Needed: 600 a year of an adapter between the gear that rolls a robot's wrist and the wrist casting, whose screws lie on a larger circle than the gear's. Datum: the gear's output face, z outward, x toward the casting's cover; mm.

Gear side:
- sixteen M3 threads on a 62 circle, first at 11.25°
- 3 mm dowel at (0, 31), 4 proud
- a centring lid 53.9 across, 3 proud, with a boss 39 across to z 7
- fixed screw heads end 6 below the face

Casting side:
- it bears at z 12, in a recess 104 across, and is centred in a 54 bore 3.1 deep
- M4 screws on a 93 circle at 90° to 270° in steps of 30°, and at ±15°, reaching 7 in
- a 4.1 hole at 75°, 4.5 deep, that slips over a 4 mm dowel pressed into the adapter

Cables pass through the middle. It carries 104 N m of torque and 112 N m of tilting. It rides far out on the arm, so mass counts. Oil mist.

Mass counts here, yet M4 threads must hold in a thin disc. 7075-T6 has the strength for threads at about a third of steel's weight. The shape is round, so it is turned, and both rings of holes are then made in one set-up on the mill.

The disc is 102 mm across and 12 thick, 1 mm clear of the casting's recess all round. A 54 mm recess sits on the gear's lid, and a 53.9 mm spigot, 3 high, centres the casting. The 40 mm bore clears the boss and the cables.

The gear's screws sit in counterbores 5 mm deep. Their 3 mm heads stay below the casting, and 7 mm of metal remains beneath them.

At 104 N m each M3 passes 104 / 0.031 / 16 = 210 N by friction, and each of the nine M4 passes 104 / 0.0465 / 9 = 249 N. Oily faces hold with about a tenth of their clamp, so this takes 2100 N on an M3 and 2490 N on an M4. The tilting pulls up to 4 × 112 / 0.062 / 16 = 452 N more on an M3, and about 620 N on an M4, whose ring has gaps. Class 12.9 screws clamp some 3600 and 6300 N, so both rings hold.

The model, in FreeCAD:

```python
"""Roll flange."""

import math

import FreeCAD as App
import Part
from FreeCAD import Vector

CLEAR = {2: 2.4, 2.5: 2.9, 3: 3.4, 4: 4.5, 5: 5.5, 6: 6.6, 8: 9}
HEAD_ROOM = {3: 6.5, 4: 8, 5: 10, 6: 11, 8: 14}
LEAD_IN = 0.5
PILOT_PLAY = 0.1
DOWEL_PLAY, REAMED = 0.1, 0.2  # in the hole that slips over a dowel; what a reamer takes


def polar(radius, angle):
    return radius * math.cos(math.radians(angle)), radius * math.sin(math.radians(angle))


class Ring:
    """A circle of screws. A dowel of their size may stand between two of them, half sunk."""

    def __init__(self, pcd, thread, count, first=0):
        self.pcd = pcd
        self.thread = thread
        self.count = count
        self.first = first

    @property
    def angles(self):
        return [self.first + 360 * k / self.count for k in range(self.count)]

    @property
    def points(self):
        return [polar(self.pcd / 2, angle) for angle in self.angles]

    @property
    def dowel_half(self):
        return max(self.thread, 4)

    def dowel(self):
        return polar(self.pcd / 2, 90 + self.first - 180 / self.count)


LID_PROUD = 3  # the gear's output lid, which centres this flange
LID_FLOAT = 0.1

lid_d = 54
seal_d = 33
boss_d = seal_d + 6
screws = Ring(62, 3, 16, 11.25)

ROLL_D, ROLL_T = 102, 12
ROLL_SCREWS = Ring(93, 4, 12)
ROLL_INNER = (-15, 15)  # bearings of the two that lie under the wrist link's cover
FLANGE_SEAT = 7  # under the heads of the output screws


def contour(*corners):
    """Points (radius, z) of a turned outline from its corners (diameter, z, chamfer)."""
    points = []
    for k, (d, z, *broken) in enumerate(corners):
        here = Vector(d / 2, 0, z)
        if not broken:
            points.append(here)
            continue
        for other in (corners[k - 1], corners[(k + 1) % len(corners)]):
            direction = (Vector(other[0] / 2, 0, other[1]) - here).normalize()
            points.append(here + direction * broken[0])
    return points


def turned(*corners):
    points = contour(*corners)
    half_section = Part.Face(Part.makePolygon(points + points[:1]))
    return half_section.revolve(Vector(0, 0, 0), Vector(0, 0, 1), 360)


def dowel_seat(ring):
    """The reamed hole that a dowel is pressed into, from z = 0 down, with the drilled hole beneath it."""
    core, full = ring.thread - REAMED, ring.dowel_half + 0.5
    seat = turned((0, 0), (ring.thread, 0), (ring.thread, -full), (core, -full), (core, -full - 1), (0, -full - 1 - 0.18 * core))
    return seat.translated(Vector(*ring.dowel(), 0))


def roll_threads():
    """The roll flange is tapped where the wrist link has its screws."""
    outer = [angle for angle in ROLL_SCREWS.angles if 90 <= angle <= 270]
    return [polar(ROLL_SCREWS.pcd / 2, angle) for angle in outer + list(ROLL_INNER)]


def hole(diameter, point, bottom=-1):
    """A cylinder from the bottom of a hole to just above the flange."""
    return Part.makeCylinder(diameter / 2, ROLL_T + 1 - bottom, Vector(*point, bottom))


over = LID_PROUD + LID_FLOAT
part = turned((ROLL_D, 0, LEAD_IN), (ROLL_D, ROLL_T, LEAD_IN), (lid_d - PILOT_PLAY, ROLL_T), (lid_d - PILOT_PLAY, ROLL_T + LID_PROUD, LEAD_IN),
              (boss_d + 1, ROLL_T + LID_PROUD, 2), (boss_d + 1, over), (lid_d, over), (lid_d, 0, LEAD_IN))

holes = []
for point in screws.points:
    holes.append(hole(CLEAR[screws.thread], point))
    holes.append(hole(HEAD_ROOM[screws.thread], point, FLANGE_SEAT))
for point in roll_threads():
    holes.append(hole(ROLL_SCREWS.thread, point))
holes.append(hole(screws.thread + DOWEL_PLAY, screws.dowel()))
holes.append(dowel_seat(ROLL_SCREWS).translated(Vector(0, 0, ROLL_T)))

result = part.cut(holes)
Part.show(result)
```
